- Holds a small lens in front of a light detector inside a spectrophotometer. The lens gathers a beam onto the detector.
- Lens: plano-convex fused silica, 20 mm across, 3 g. Its flat side faces the detector board, 27 mm in front of it and centred on the detector.
- The light cone is about 11 mm wide where it meets the lens.
- Two posts stand on the board, 15 mm either side of the detector's centre. They are 25 mm long, 5.5 mm across flats, and tapped M3 in their ends.
- Light that misses the lens must not be thrown back into the optics.
- Nothing moves, and the only load is the lens's weight.
- Closed, dry housing at 5 to 40 °C; 2,000 a year.

Two posts already set the direction and most of the distance, so a flat plate across their ends does the rest. At 2 mm thick, on 25 mm posts, it puts the lens's flat side at the 27 mm asked for.

I laser-cut it from DC01 steel, which needs no tool, then tumble it and paint it matt black to swallow stray light.

The centre hole is 17 mm. The 11 mm cone passes freely, and the 20 mm lens keeps a rim 1.5 mm wide to be glued on. Glue suits a 3 g lens and puts no clamp on the glass.

Two 3.4 mm holes, 30 mm apart, take M3 screws. A 5.6 mm screw head ends 2.2 mm from the lens, so a driver doesn't touch the glass. The plate measures 42 x 26 mm, which leaves 3 mm above and below the lens.

The part in build123d (millimetres):

```python
"""Lens plate."""

from build123d import *

THICK = 2
CLEAR_M3 = 3.4
LENS_D = 20
DETECTOR_HOLES = [(-15, 0), (15, 0)]
DETECTOR_W = 42
DOWN = (Align.CENTER, Align.CENTER, Align.MAX)


def holes(points, d, plane=Plane.XY, depth=None):
    """Round holes about a plane: depth into it, or 12 to each side."""
    with Locations(plane), Locations(*points):
        Cylinder(d / 2, depth or 24, align=DOWN if depth else Align.CENTER, mode=Mode.SUBTRACT)


with BuildPart() as plate:
    with BuildSketch():
        RectangleRounded(DETECTOR_W, LENS_D + 6, 3)
    extrude(amount=THICK)
    holes([(0, 0)], LENS_D - 3)
    holes(DETECTOR_HOLES, CLEAR_M3)

result = plate.part
```
